We need the outlet cover over a pool cleaner's propeller, 10,000 a year. Measure from the propeller's axis and from the highest point of the top surface, which is arched at 1,243 mm across (x) and 500 mm along (y).

The propeller is 66 mm across, turns at 2,800 rpm and lies 12.5 to 35.5 mm down. It pumps best in a close duct. A 12 mm test finger must not reach it.

The opening is 96 mm wide in y. Neighbours end at x ±70.2, with round notches of radius 11.2 at x 71 and 13.2 at x −76. Their shelves lie 2.6 mm under the surface beyond x ±55 and y ±14. Bosses for 3.5 mm screws stand at x −60 and 70.5, with tops 42.5 mm down.

At x −76 a rubber cable boot snaps in: neck 16.5 mm, with a bead 8.15 mm below the local surface. Sun and chlorine.

The duct has to sit true to the propeller and the boot collar to the cable beside it, so cover, duct and collar are one ASA moulding with a 2.5 mm skin, just thin enough to pass over the neighbours' shelves.

The duct's bore is 69 mm, which leaves 1.5 mm at the blade tips, and it reaches down 32.5 mm, past most of the propeller. Its upper edge flares to let the jet out.

Ten spokes and two rings, of 23 and 29 mm radius, guard the opening. The largest circle between spokes, hub and inner ring is about 9 mm, which stops the test finger above the propeller. The inner ring alone would leave a gap of under 11 mm to the duct, but that is not enough: the finger is 12 mm thick only behind its tip, which tapers over some 13 mm, so it would wedge there with its end about 15.5 mm down, level with the tops of the blades. The outer ring has the same section and takes about a tenth of the opening. The gaps on both sides of it narrow to under 5 mm, which stops the finger about 7 mm down. The spokes are 1.8 mm thick but nearly 9 mm deep, stiff while blocking little flow, and end 2.5 mm above the propeller.

The screws sit at the bottom of deep wells. The collar has a 16.6 mm hole and is 8 mm long, so the boot's bead catches under it. Everything draws straight up and down.

The model, in FreeCAD:

```python
"""Grille. The propeller's axis is x = y = 0, and the highest point of the top surface lies at z = 253.5 (CROWN); z points up."""

import math
import FreeCAD as App
import Part
from FreeCAD import Vector

WALL = 2.5
DRAFT = 1
SEAM = 0.4  # gap between neighbouring covers
CLEAR = {2.9: 3.2, 3: 3.4, 3.5: 3.9, 4: 4.5, 4.2: 4.6, 5.5: 6}
ARCH_Z = -990
CROWN, CROWN_R = 253.5, 500
LID_Y, STRIP_SEAM = 48, 70
STRIP_Y = LID_Y - SEAM
DUCT_R, DUCT_Z, GRILLE_RINGS, GRILLE_HUB, GRILLE_SPOKES = 34.5, 221, (23, 29), 6.5, 10  # the outer ring keeps a tapering fingertip off the blades
TAB_X, TAB_R, GRILLE_SCREWS = 71, 11, (-60, 70.5)
CABLE_X = -76
BOOT_NECK = 16.6
BOOT_COLLAR = 8
BOOT_TAB_R = 13
GRILLE_FOOT = 211

Z = Vector(0, 0, 1)


def slope(angle):
    return math.tan(math.radians(angle))


def post(d, root, tip, at=(0, 0), draft=DRAFT):
    """A round boss or core pin along z: d across at its tip, wider at its root."""
    high = abs(tip - root)
    return Part.makeCone(d / 2 + high * slope(draft), d / 2, high, Vector(*at, root), Vector(0, 0, math.copysign(1, tip - root)))


def hole(d, start, end, at=(0, 0)):
    return Part.makeCylinder(d / 2, end - start, Vector(*at, start))


def pad(w, l, root, tip, at=(0, 0), draft=DRAFT):
    """A rib or block standing on its root: w by l at its tip, wider at its root."""
    high = tip - root
    more = high * slope(draft)
    block = Part.makeWedge(-w / 2 - more, 0, -l / 2 - more, -l / 2, -w / 2, w / 2 + more, high, l / 2 + more, l / 2, w / 2)
    block.Placement = App.Placement(Vector(*at, root), App.Rotation(Vector(1, 0, 0), 90))
    return block


def turned(*points):
    """A (radius, z) outline turned about z."""
    outline = Part.makePolygon([Vector(r, 0, z) for r, z in (*points, points[0])])
    return Part.Face(outline).revolve(Vector(0, 0, 0), Z, 360)


def height(level, x):
    """The height of a level of the arch at x."""
    return ARCH_Z + math.sqrt((level - ARCH_Z) ** 2 - x * x)


def arched(face):
    """A section in (y, level) carried across the width."""
    centre, axis = Vector(0, 0, ARCH_Z), Vector(0, 1, 0)
    return face.rotated(centre, axis, -12).revolve(centre, axis, 24)


def dome(depth=0):
    """All that lies more than depth under the top's surface."""
    edge = CROWN - CROWN_R + math.sqrt((CROWN_R - depth) ** 2 - 190**2)
    top = Part.Arc(Vector(0, -190, edge), Vector(0, 0, CROWN - depth), Vector(0, 190, edge)).toShape()
    rest = Part.makePolygon([Vector(0, 190, edge), Vector(0, 190, 70), Vector(0, -190, 70), Vector(0, -190, edge)])
    return arched(Part.Face(Part.Wire([top, *rest.Edges])))


def grille_wells():
    return [h for x in GRILLE_SCREWS for h in (post(7.2, 260, GRILLE_FOOT + WALL, (x, 0), 0.8), hole(CLEAR[3.5], GRILLE_FOOT - 1, GRILLE_FOOT + 4, (x, 0)))]


vane = CROWN - 10

# the strip's outline, with a round tab at each end
end_x = STRIP_SEAM - SEAM / 2
tab_y = math.sqrt(TAB_R**2 - (TAB_X - end_x) ** 2)
boot_y = math.sqrt(BOOT_TAB_R**2 - (CABLE_X + end_x) ** 2)
right = [Vector(end_x, y, 230) for y in (-STRIP_Y, -tab_y, tab_y, STRIP_Y)]
left = [Vector(-end_x, y, 230) for y in (STRIP_Y, boot_y, -boot_y, -STRIP_Y)]
outline = Part.Wire([
    Part.makeLine(right[0], right[1]),
    Part.Arc(right[1], Vector(TAB_X + TAB_R, 0, 230), right[2]).toShape(),
    Part.makeLine(right[2], right[3]),
    Part.makeLine(right[3], left[0]),
    Part.makeLine(left[0], left[1]),
    Part.Arc(left[1], Vector(CABLE_X - BOOT_TAB_R, 0, 230), left[2]).toShape(),
    Part.makeLine(left[2], left[3]),
    Part.makeLine(left[3], right[0]),
])
grille = Part.Face(outline).extrude(Vector(0, 0, 30)).cut(dome(WALL))

# the duct, the screw wells and the boot's collar hang under it
grille = grille.multiFuse([
    post(2 * (DUCT_R + WALL), 260, DUCT_Z),
    *[post(11, 260, GRILLE_FOOT, (x, 0), 0.7) for x in GRILLE_SCREWS],
    post(BOOT_NECK + 5.4, 260, height(CROWN, CABLE_X) - BOOT_COLLAR, (CABLE_X, 0)),
]).removeSplitter()
grille = grille.common(dome())
grille = grille.cut(turned((0, DUCT_Z - 1), (DUCT_R + 1.6, DUCT_Z - 1), (DUCT_R + 0.3, DUCT_Z + 2), (DUCT_R, vane), (DUCT_R + 0.2, CROWN - 4), (DUCT_R + 1.3, CROWN - 2.4), (DUCT_R + 5, CROWN), (0, CROWN + 1)))

spoke = pad(DUCT_R + 1, 1.8, vane, CROWN, ((DUCT_R + 1) / 2, 3.5))
spokes = [spoke.rotated(Vector(0, 0, 0), Z, 360 * k / GRILLE_SPOKES + 21) for k in range(GRILLE_SPOKES)]
rings = [turned((r - 1.1, vane), (r + 1.1, vane), (r + 0.9, CROWN - 2.5), (r - 0.9, CROWN - 2.5)) for r in GRILLE_RINGS]  # they end below the spokes' upper edges
guard = spokes[0].multiFuse(spokes[1:] + rings).removeSplitter()
guard = guard.common(dome(1.2))

# the domed hub
hub_top = Vector(0, 0, CROWN + 0.5)
hub_edge = Vector(GRILLE_HUB, 0, CROWN - 2)
rise = hub_top.z - hub_edge.z
hub_r = (GRILLE_HUB**2 + rise**2) / (2 * rise)
half = math.asin(GRILLE_HUB / hub_r) / 2
hub_mid = Vector(hub_r * math.sin(half), 0, hub_top.z - hub_r + hub_r * math.cos(half))
sides = Part.makePolygon([hub_top, Vector(0, 0, vane), Vector(GRILLE_HUB + 0.2, 0, vane), hub_edge])
hub_arc = Part.Arc(hub_edge, hub_mid, hub_top).toShape()
hub = Part.Face(Part.Wire([*sides.Edges, hub_arc])).revolve(Vector(0, 0, 0), Z, 360)
guard = guard.fuse(hub).removeSplitter()
guard = guard.cut(post(2 * GRILLE_HUB - 4.6, vane - 1, CROWN - 3))

grille = grille.fuse(guard).removeSplitter()
grille = grille.cut([*grille_wells(), hole(BOOT_NECK, 240, 260, (CABLE_X, 0))])

result = grille
Part.show(result)
```
